This plate closes the centre frame of a spraying drone from below. Datum: its centre, nose at -y, sizes in mm.

Eight arm roots, 30 wide, lie on it at 22.5° + 45°k, each on M5 screws at radii 128 and 163. At full thrust each pulls outward with 870 N. The landing gear hangs from M4 screws at x ±21 and ±33, y ±135, with up to 300 N in all. M6 brace bolts pass at (±161, 0) and M3 board studs at (±42, ±28). Upright walls 1.2 thick stand at radius 154, every 45°; each has two 10 mm tabs, 25 either side of its middle. A lamp 60 wide, with its front at y -192, hangs from M3 screws at (±16, -176); its lead needs a 5 mm hole at (15, -185).

A live 44.4 V board sits 5 above. Mist that gets in must run out. We need 200 a year.

The live board above asks for an insulator, and 200 a year doesn't pay for tooling, so I rout the plate from 2.5 mm phenolic laminate.

The arms load the plate most. Each root's 870 N is shared by two M5 screws: 435 / (5 × 2.5) = 35 MPa on the holes. The outer screw sits 10 mm from the edge, which leaves 7.25 mm beyond its 5.5 mm hole. To tear out, it must shear that strip on both sides: 435 / (2 × 7.25 × 2.5) = 12 MPa.

The outline has sixteen sides: a short one at radius 173 over each root and a long one outside each wall. The long side leaves 4.7 mm beyond the brace holes. An ear 60 wide runs out to y -192 to carry the lamp.

Sixteen slots of 12 × 1.5 take the wall tabs with 1.4 mm of play in length, because their ends are round, and 0.3 in thickness. Two 3.4 mm holes at (0, ±105) drain the bay. All screws pass through plain clearance holes, so the laminate carries no threads.

The part in CadQuery (millimetres):

```python
"""Bottom plate."""

import math
import cadquery as cq


def sin(angle): return math.sin(math.radians(angle))


def cos(angle): return math.cos(math.radians(angle))


CLEAR = {3: 3.4, 4: 4.5, 5: 5.5, 6: 6.6}  # clearance holes
ARMS = 8
AZIMUTHS = [(k + 0.5) * 360 / ARMS for k in range(ARMS)]
PLATE = 2.5
PLATE_R, PLATE_TIP, PLATE_CORNER = 173, 24, 3
NOSE_EAR = (60, 192)
WALL_R = 154
TAB_AT = 25
TAB_SLOT = (12, 1.5)
POSTS = [(x, y) for x in (-42, 42) for y in (-28, 28)]  # screws through the stack of boards
DRAIN_Y = 105
FOLD_R = 220
ROOT_SCREWS = (-92, -57)
LEG_Y = 135
YOKE_SCREWS = (-33, -21, 21, 33)
BOOM_PIVOT = 161
LAMP_SCREWS = (-16, 16)
LAMP_SCREW_Y = 16
LAMP_WAY = 5
LAMP_WAY_X = 15
LAMP_WAY_Y = 7
LAMP_Y = -NOSE_EAR[1]


def polar(r, angle):
    return r * cos(angle), r * sin(angle)


def frame_plate(ears):
    """Sixteen sides, a short one over each arm root, and the ears asked for: (width, reach), then -1 for the nose. This plate has one, at the nose."""
    corners = [(PLATE_R * cos(a) - t * sin(a), PLATE_R * sin(a) + t * cos(a)) for a in AZIMUTHS for t in (-PLATE_TIP, PLATE_TIP)]
    body = cq.Workplane("XY").polyline(corners).close().extrude(PLATE)
    for (width, reach), side in ears:
        body = body.union(cq.Workplane("XY").center(0, side * reach / 2).rect(width, reach).extrude(PLATE))
    return body.edges("|Z").fillet(PLATE_CORNER)


TAB_PLACES = [(WALL_R, y) for y in (-TAB_AT, TAB_AT)]  # on the wall that faces +x
ROOT_HOLES = [polar(FOLD_R + x, a) for a in AZIMUTHS for x in ROOT_SCREWS]
YOKE_HOLES = [(x, y) for y in (-LEG_Y, LEG_Y) for x in YOKE_SCREWS]
LAMP_HOLES = [(x, LAMP_Y + LAMP_SCREW_Y) for x in LAMP_SCREWS]
BRACE_HOLES = [(s * BOOM_PIVOT, 0) for s in (1, -1)]
DRAIN_HOLES = [(0, -DRAIN_Y), (0, DRAIN_Y)]
BOTTOM_HOLES = {CLEAR[5]: ROOT_HOLES, CLEAR[4]: YOKE_HOLES, CLEAR[3]: POSTS + LAMP_HOLES + DRAIN_HOLES, CLEAR[6]: BRACE_HOLES, LAMP_WAY: [(LAMP_WAY_X, LAMP_Y + LAMP_WAY_Y)]}


plate = frame_plate([(NOSE_EAR, -1)])

for d, places in BOTTOM_HOLES.items():
    plate = plate.cut(cq.Workplane("XY").pushPoints(places).circle(d / 2).extrude(PLATE))

tab_slots = cq.Workplane("XY").pushPoints(TAB_PLACES).slot2D(*TAB_SLOT, angle=90).extrude(PLATE)
for k in range(ARMS):
    plate = plate.cut(tab_slots.rotate((0, 0, 0), (0, 0, 1), k * 360 / ARMS))

result = plate
```
